Two of these upright plates hold the camera of a quadcopter, one on each side, so 10,000 are needed a year. The pilot sets the tilt by hand and locks it with the camera's own screws.

Heights are from the bottom plate's top face, lengths from the middle of the bay, forward positive.

- The top plate's underside is at 30.0 mm, set by standoffs.
- Standoffs 5 mm across stand at -15 and +15 mm, in line with the plate. They reach inwards into the path of the camera's body.
- Bottom plate (2.5 mm) and top plate (2 mm) each have a slot 9.65 × 2.1 mm at the middle.
- The main camera is 19 × 19 mm, with one M2 screw a side and a body reaching 8 mm ahead and behind. It must tilt up by 20°.
- Smaller cameras should fit too, some with a second screw 6 mm from the first.

The plate must not rattle, and no screws of its own are wanted.

The slots call for 2 mm sheet, and carbon laminate gives a stiff plate at low mass. It is routed and drilled.

The plate is 24 mm long and leaves 0.5 mm to each standoff. A 9.6 mm tab at top and bottom locates it. Between the tabs it is 30.05 mm high, 0.05 mm more than the standoffs, so the top plate pinches it by the shoulders and it can't rattle.

The main camera pivots on the foremost hole, 1.2 mm behind the middle and 17 mm up. The body's corner swings on a 12.4 mm radius, which fits under the top plate. The rear standoff's face is 11.3 mm behind the hole, so the body tilts up to 25° before it touches.

Three more 2.1 mm holes suit smaller cameras. An arc-shaped slot at 6 mm radius takes a second screw. Windows remove laminate between these features.

The model, in CadQuery:

```python
"""Camera plate. Lying flat: x forward from its middle, y up from the bottom plate."""

import math

import cadquery as cq

PLATE_T = 2.0
BOTTOM_T = 2.5
M2_CLEAR = 2.1
LEAD_IN = 0.3  # chamfer on the tabs' end corners
LONG_POST = 30.0
RELIEF_D = 1.8  # corner reliefs are wide enough for the one cutter that routs the whole plate
CAMERA_L, CAMERA_TAB = 24.0, 9.6
CAMERA_PINCH = 0.05  # higher than the standoffs, so that their screws clamp the plate by its shoulders
CAMERA_H = LONG_POST + CAMERA_PINCH
CAMERA_HOLES = [(-4.2, 20), (-7.2, 20), (-4.2, 17), (-1.2, 17)]  # a 19 x 19 camera tilts on the last; the others suit smaller cameras
TILT_R, TILT_FROM, TILT_SPAN = 6.0, 225, 45  # slot about the first hole, for a camera with two screws a side
CAMERA_WINDOWS = [
    [(-8.3, 27, 1), (-8.3, 24.3, 1), (-0.5, 24, 5), (1.8, 17.5, 1), (10.6, 27, 1)],
    [(3.8, 16, 1), (9.3, 9.5, 1), (9.3, 22.3, 1)],
    [(-7, 3, 1), (10.8, 3, 1), (0, 12.3, 1), (-2.5, 10.2, 3), (-7, 10.2, 1)],
]


def rounded(corners):
    """A plate-thick prism from corners (x, y, radius)."""
    prism = cq.Workplane("XY").polyline([c[:2] for c in corners]).close().extrude(PLATE_T)
    for x, y, radius in corners:
        prism = prism.edges(cq.selectors.NearestToPointSelector((x, y, PLATE_T / 2))).fillet(radius)
    return prism


def tab(length, height):
    """A tab that stands on y = 0."""
    return (
        cq.Workplane("XY")
        .box(length, height, PLATE_T, centered=(True, False, False))
        .edges("|Z and >Y")
        .chamfer(LEAD_IN)
    )


def polar(radius, angle):
    """The point at an angle in degrees."""
    return radius * math.cos(math.radians(angle)), radius * math.sin(math.radians(angle))


reliefs = (
    cq.Workplane("XY", origin=(0, CAMERA_H / 2, 0))
    .rarray(CAMERA_TAB + RELIEF_D, CAMERA_H, 2, 2)
    .circle(RELIEF_D / 2)
    .extrude(PLATE_T)
)

plate = (
    cq.Workplane("XY")
    .box(CAMERA_L, CAMERA_H, PLATE_T, centered=(True, False, False))
    .cut(reliefs)
    .union(tab(CAMERA_TAB, LONG_POST + PLATE_T - CAMERA_H).translate((0, CAMERA_H, 0)))
    .union(tab(CAMERA_TAB, BOTTOM_T).rotate((0, 0, 0), (0, 0, 1), 180))
)

for window in CAMERA_WINDOWS:
    plate = plate.cut(rounded(window))

inner, outer = TILT_R - M2_CLEAR / 2, TILT_R + M2_CLEAR / 2
tilt_to = TILT_FROM + TILT_SPAN
tilt = (
    cq.Workplane("XY", origin=(*CAMERA_HOLES[0], 0))
    .moveTo(*polar(inner, TILT_FROM))
    .threePointArc(polar(inner, TILT_FROM + TILT_SPAN / 2), polar(inner, tilt_to))
    .tangentArcPoint(polar(outer, tilt_to), relative=False)
    .tangentArcPoint(polar(outer, TILT_FROM), relative=False)
    .tangentArcPoint(polar(inner, TILT_FROM), relative=False)
    .close()
    .extrude(PLATE_T)
)
holes = cq.Workplane("XY").pushPoints(CAMERA_HOLES).circle(M2_CLEAR / 2).extrude(PLATE_T)

result = plate.cut(tilt).cut(holes)
```
